We need 160 closing plates a year for the motor end of a robot's ankle drive. The datum is the motor case's rear face, 72 mm across with a 62 bore. The rotor's rear bearing, 24 outside and 5 wide, runs from 3.5 ahead of it to 1.5 behind. A cover with a 62 bore follows behind, and four M2.5 screws and a 2 mm clocking dowel on a 67.3 circle hold the stack. Seen from the board with the motor pins at the top, the dowel stands at the left, and the screws at 45 degrees to the axes. A circuit board, 60 across, has its near face 7 behind the datum and four M2 holes at 20 and 16 from the axes. Three motor pins, 1.2 thick and 8 apart, pass to the board 26 from the axis; two thin sensor wires, 0.6 thick and 3 apart, pass 27 from it on the other side. The board's transistors, on its far face, cover 24 x 4.8 mm, from 18.5 to 23.3 out beside the motor pins, and must lose their heat through a soft pad 1.5 thick.

The plate centres a bearing and also cools a board, so it is turned from 7075 and the board's side is milled. A 1 mm step on each face centres it in the motor case and centres the cover on it. Only 1.5 mm of rim lies between the two, and the middle is 3.5 mm thick. The bearing is set in retaining compound in a short hub from the motor's side, 0.15 mm short of a 0.85 mm lip.

Four posts, 4.5 mm high, carry the board on M2 threads. Under the transistors a land rises to 1.2 mm from the board, which squeezes the 1.5 mm pad by a fifth. With a pad of 6 W/mK, 24 x 4.8 mm gives about 1.7 K per watt. That is the pad alone: the heat first crosses the 1.6 mm board, where bare FR4 of 0.3 W/mK would add about 46 K per watt, so the board needs copper-plated vias under the transistors. The motor pins pass through 3.4 mm holes, which keep 1.1 mm of air round each, and the sensor wires share one hole of 4.8.

CAD program (CadQuery, mm):

```python
"""Ankle end shield. Z = 0 is the drive's mounting face; the motor case's rear face, the brief's datum, lies at z = -53.5, and the board below it."""

import cadquery as cq

SLIP = 0.04
RETAINED = 0.03
CLEARANCE = 2.9

d = 72
tie = (4, 67.3)  # screws: count, circle
seal = (40, 47, 4)  # bore, outside, width
roller = (30, 55, 10)
gear = (50, 57, 16)
stator = (46, 62, 16)
ball = (15, 24, 5)  # bore, outside, width of the outer ring
board_holes = ((20, 16), (-20, 16), (-20, -16), (20, -16))
board_thread = 2
phase_pins = (8, 26, 1.2)  # pitch, distance from the axis, diameter
lift = 1  # seal and bearing lie so much further forward, the seal within the spigot

z_roller = lift - seal[2] - 0.5
z_gear = z_roller - roller[2]
z_wall = z_gear - gear[2]
z_stator = z_wall - ball[2] - 1.5
z_shield = z_stator - stator[2] - 1.5
z_cover = z_shield - 1.5
z_back = z_cover - 1

BOARD_GAP = 4.5
PAD_GAP = 1.2
z_board = z_back - BOARD_GAP

# Turned body, in radii
lip, hub, step, z_hub = ball[1] / 2 - 1, ball[1] / 2 + 2.5, (stator[1] - SLIP) / 2, z_back + 1 + ball[2]
bore = (ball[1] + RETAINED) / 2
chamfer = 0.3
body = (
    cq.Workplane("XZ")
    .polyline([
        (bore, z_hub - chamfer),
        (bore + chamfer, z_hub),
        (hub, z_hub),
        (hub, z_shield + 1),
        (step - chamfer, z_shield + 1),
        (step, z_shield + 1 - chamfer),
        (step, z_shield),
        (d / 2, z_shield),
        (d / 2, z_cover),
        (step, z_cover),
        (step, z_back + chamfer),
        (step - chamfer, z_back),
        (lip, z_back),
        (lip, z_back + 0.85),
        (bore, z_back + 0.85),
    ])
    .close()
    .revolve(360, (0, 0), (0, 1))
)

# The board's own frame faces down, away from the shield
board = cq.Workplane(cq.Plane(origin=(0, 0, z_board), xDir=(1, 0, 0), normal=(0, 0, -1)))

# Under the six MOSFETs, on the board
pitch, y, pin = phase_pins
y0, y1 = y - pin - 1.5 - 0.6 * pitch, y - pin - 1.5
land = (
    board.workplane(offset=-PAD_GAP)
    .moveTo(0, (y0 + y1) / 2)
    .rect(3 * pitch, y1 - y0)
    .extrude(PAD_GAP - BOARD_GAP)  # presses the thermal pad against the board
)
posts = board.pushPoints(board_holes).circle(board_thread + 0.25).extrude(-BOARD_GAP)

result = (
    body.union(land)
    .union(posts)
    .copyWorkplane(board)
    .pushPoints(board_holes)
    .hole(board_thread)
    # Three phases and the winding's thermistor
    .pushPoints([(-pitch, y), (0, y), (pitch, y)])
    .hole(pin + 2.2)
    .pushPoints([(0, -y - 1)])
    .hole(4.8)
    # Tie screws and locating pin
    .polarArray(tie[1] / 2, 180 / tie[0], 360, tie[0])
    .hole(CLEARANCE)
    .pushPoints([(-tie[1] / 2, 0)])
    .hole(2.1)
)
```
